Please design the front link of our prosthetic hip. It joins the pelvis side to the thigh side and drives the hip damper.

Take the upper pivot as datum. The lower pivot is 34 mm forward and 65 mm down; the damper's pin is 9 mm forward and 66 mm down. Both pivots are spherical bearings pressed into your part (14 mm outside, race 4 mm wide, ball 6 mm wide), on 6 mm pins in forks 16 mm wide. At the lower pivot you also pass a 12 mm slot in a cover. Your part holds the damper's 6 mm pin. The damper's eye has 9.5 mm radius and a ball 6 mm wide; it comes from below and swings to the rear. Spools sit on that pin from 7.5 mm either side of the middle.

In deep flexion its upper half lies in a 16 mm slot. The damper pulls its pin down with 1.75 kN at every step. We need 150 a year, light.

Three pivots in one plane and a load repeated at every step suit a single piece milled from 7075-T6 flat bar.

The width follows the neighbours. The link is 10 mm thick at both bearings, which leaves 1 mm each side in the cover's slot. It flares to 15 mm at the damper's pin, where it meets the spools. Round the lower eye the flare is cut back to 10 mm.

The bearing eyes have 10.5 mm radius, so 3.5 mm of metal surrounds each race. The bores are 13.97 mm for a press fit.

A slot 6.1 mm wide takes the damper's ball. It is open to the rear and below, where the damper swings, and reaches 11.5 mm ahead of the pin, 2 mm more than the eye's radius. The two cheeks left are 4.45 mm thick: 1,750 / (2 x 4.45 x 6) = 33 MPa under the pin. Except round the lower eye, the outer edges are rounded to 3 mm.

The model, in FreeCAD:

```python
"""Front link. Forward is -y, up is +z, and x = 0 is the link's middle; the upper pivot lies at y = 10, z = 168."""

import math

import FreeCAD as App
import Part
from FreeCAD import Vector

X, Y, Z = Vector(1, 0, 0), Vector(0, 1, 0), Vector(0, 0, 1)
SIDES = (1, -1)


def sin(angle):
    return math.sin(math.radians(angle))


def cos(angle):
    return math.cos(math.radians(angle))


def swung(point, angle, about=(0, 0)):
    """A point of an outline, turned about the origin and moved to another."""
    a, b = point
    return (about[0] + a * cos(angle) - b * sin(angle), about[1] + a * sin(angle) + b * cos(angle))


def tangent(centre, radius, point, side):
    """Where a line from the point touches the circle."""
    way = math.degrees(math.atan2(point[1] - centre[1], point[0] - centre[0]))
    return swung((radius, 0), way + side * math.degrees(math.acos(radius / math.dist(centre, point[:2]))), centre)


def mirrored(half):
    """A whole outline from its half on the positive side."""
    return [*half, *((-a, *rest) for a, *rest in reversed(half))]


def box_corners(a0, b0, a1, b1, radius=0):
    return [(a0, b0, radius), (a1, b0, radius), (a1, b1, radius), (a0, b1, radius)]


UPPER_BALL = (10, 168)
LOWER_BALL = (-24, 103)
CRANK_BALL = (1, 102)
PIN_D = 6
BALL_D = 14
BALL_SEAT = BALL_D - 0.03


def across(pivot, x):
    return Vector(x, *pivot)


EYE_R, CRANK_R, LINK_HALF, LINK_FLARE, LINK_EDGE_R = 10.5, 9.5, 5, 7.5, 3
LINK_PLAN = mirrored([(LINK_FLARE, 85), (LINK_FLARE, 119, 80), (LINK_HALF, 138, 80), (LINK_HALF, 185)])
LINK_THROAT, LINK_BACK = (0, 133, 45), (11, 130, 90)
CHEEK_R, CRANK_SLOT, CRANK_ROOM = 13.5, 6.1, 11.5
# mouth, diameter and depth; all run along -x
LINK_HOLES = [(across(UPPER_BALL, LINK_HALF), BALL_SEAT, 2 * LINK_HALF),
              (across(LOWER_BALL, LINK_HALF), BALL_SEAT, 2 * LINK_HALF),
              (across(CRANK_BALL, LINK_FLARE), PIN_D, 2 * LINK_FLARE)]


def outline(points, u, v):
    """A face along u and v, from corners (a, b, radius) and arcs (start, middle, end) joined by straight lines."""
    pieces = [[u * p[0] + v * p[1] for p in (point if isinstance(point[0], tuple) else [point])] for point in points]
    for k, point in enumerate(points):
        if len(pieces[k]) == 1 and len(point) > 2 and point[2]:
            here, radius = pieces[k][0], point[2]
            before = (pieces[k - 1][-1] - here).normalize()
            after = (pieces[(k + 1) % len(pieces)][0] - here).normalize()
            half = before.getAngle(after) / 2
            reach = radius / math.tan(half)
            middle = here + (before + after).normalize() * (radius * (1 / math.sin(half) - 1))
            pieces[k] = [here + before * reach, middle, here + after * reach]
    edges = []
    for k, piece in enumerate(pieces):
        edges.append(Part.LineSegment(pieces[k - 1][-1], piece[0]).toShape())
        if len(piece) == 3:
            edges.append(Part.Arc(*piece).toShape())
    return Part.Face(Part.Wire(edges))


def facing_sideways(face):
    u0, u1, v0, v1 = face.ParameterRange
    return abs(face.normalAt((u0 + u1) / 2, (v0 + v1) / 2).x) > 0.9


low_eye = swung((EYE_R, 0), 235, LOWER_BALL)
side = [(tangent(UPPER_BALL, EYE_R, LINK_BACK, 1), swung((EYE_R, 0), 90, UPPER_BALL),
         tangent(UPPER_BALL, EYE_R, LINK_THROAT, -1)),
        LINK_THROAT,
        (tangent(LOWER_BALL, EYE_R, LINK_THROAT, 1), low_eye, swung((EYE_R, 0), 270, LOWER_BALL)),
        (swung((CRANK_R, 0), 270, CRANK_BALL), swung((CRANK_R, 0), 315, CRANK_BALL),
         tangent(CRANK_BALL, CRANK_R, LINK_BACK, -1)),
        LINK_BACK]

width = LINK_FLARE + 1
link = outline(side, Y, Z).translated(X * -width).extrude(X * (2 * width))
link = link.common(outline(LINK_PLAN, X, Z).translated(Y * -60).extrude(Y * 120))

flanks = [f for f in link.Faces if facing_sideways(f)]
rims = [e for e in link.Edges if sum(any(e.isSame(other) for other in f.Edges) for f in flanks) == 1]
link = link.makeFillet(LINK_EDGE_R, rims)

for s in SIDES:  # the lower eye is narrower, to pass the cover
    link = link.cut(Part.makeCylinder(CHEEK_R, 5, across(LOWER_BALL, s * LINK_HALF), X * s))

y, z = CRANK_BALL
slot = outline(box_corners(-CRANK_SLOT / 2, z - 30, CRANK_SLOT / 2, z + CRANK_ROOM + 2, 2.9), X, Z)
link = link.cut(slot.translated(Y * (y - CRANK_ROOM)).extrude(Y * 40))

for at, d, depth in LINK_HOLES:
    link = link.cut(Part.makeCylinder(d / 2, depth, at, X * -1))

result = link
Part.show(result)
```
